Under the turning top of a small indoor table, two long rails join the leg heads, and 800 are made a year. Take the middle of the rail's upper edge as datum. The legs' facing sides are 357 mm apart, and flat down to 70 mm below it. The top slides on the upper edge. A crosspiece 70 mm wide and 18 mm thick butts against the inner face, centred 31 mm down, and can pull upwards with 100 N. The top's swivel stops strike the same face squarely, 30 to 60 mm to either side of the middle and within the uppermost 20 mm, with up to 330 N.

The stop blow is the hardest load, since it bends the rail sideways. For an oak board 65 mm high and 20 mm thick, taking the blow at mid-span, ignoring the crosspiece's help and counting its 8 mm dowel holes as right through, the stress is 330 × 357 / 4 / (57 × 20² / 6) = 7.8 MPa, which oak bears easily.

The height of 65 mm stays on the flat part of the legs and leaves room for three 8 mm dowels at each end, in holes 25 mm deep. Two more holes in the inner face, 40 mm apart, take the crosspiece. They are 12 mm deep and leave 8 mm of wood, so the outer face stays whole.

The rail is sawn square from strip with 2 mm rounded edges and bored in a jig. It is painted, except for the upper edge, which is masked so that the top slides on waxed wood.

The part in CadQuery (millimetres):

```python
"""Long apron, drawn about the middle of the board: the datum on its upper edge lies at z = 32.5."""

import cadquery as cq

HEIGHT = 450
PANEL_T = 20
FRAME_H = HEIGHT - PANEL_T
LEG = 45
LEG_X = 201
ARRIS_R = 2  # on legs and rails
APRON_H, BOARD_T = 65, 20
RAIL_L = 2 * LEG_X - LEG
APRON_Z = FRAME_H - APRON_H / 2
DOWEL_D = 8
DOWEL_L = 40
IN_LEG, IN_APRON_FACE, GLUE_ROOM = 16, 11, 1
APRON_DOWELS = (-20, -2, 16)
BRIDGE_DOWELS = (-20, 20)
BRIDGE_T = 18
BRIDGE_CLEAR = 2  # between the crosspiece and the block with the top's swivel stops: the top's weight lies on legs and aprons alone
BRIDGE_Z = FRAME_H - BOARD_T - BRIDGE_CLEAR - BRIDGE_T / 2
RAIL_BORE = DOWEL_L - IN_LEG + GLUE_ROOM
FACE_BORE = IN_APRON_FACE + GLUE_ROOM


def make_rail(thickness, height, length, dowels):
    """Along x, with its outer face at -y and its ends bored for dowels."""
    rail = cq.Workplane("XY").box(length, thickness, height).edges("|X").fillet(ARRIS_R)
    for s in (-1, 1):
        bores = (
            cq.Workplane("YZ", origin=(s * length / 2, 0, 0))
            .pushPoints([(0, z) for z in dowels])
            .circle(DOWEL_D / 2)
            .extrude(-s * RAIL_BORE)
        )
        rail = rail.cut(bores)
    return rail


face_bores = (
    cq.Workplane("XZ", origin=(0, BOARD_T / 2, BRIDGE_Z - APRON_Z))
    .pushPoints([(x, 0) for x in BRIDGE_DOWELS])
    .circle(DOWEL_D / 2)
    .extrude(FACE_BORE)
)
apron = make_rail(BOARD_T, APRON_H, RAIL_L, APRON_DOWELS).cut(face_bores)

result = apron
```
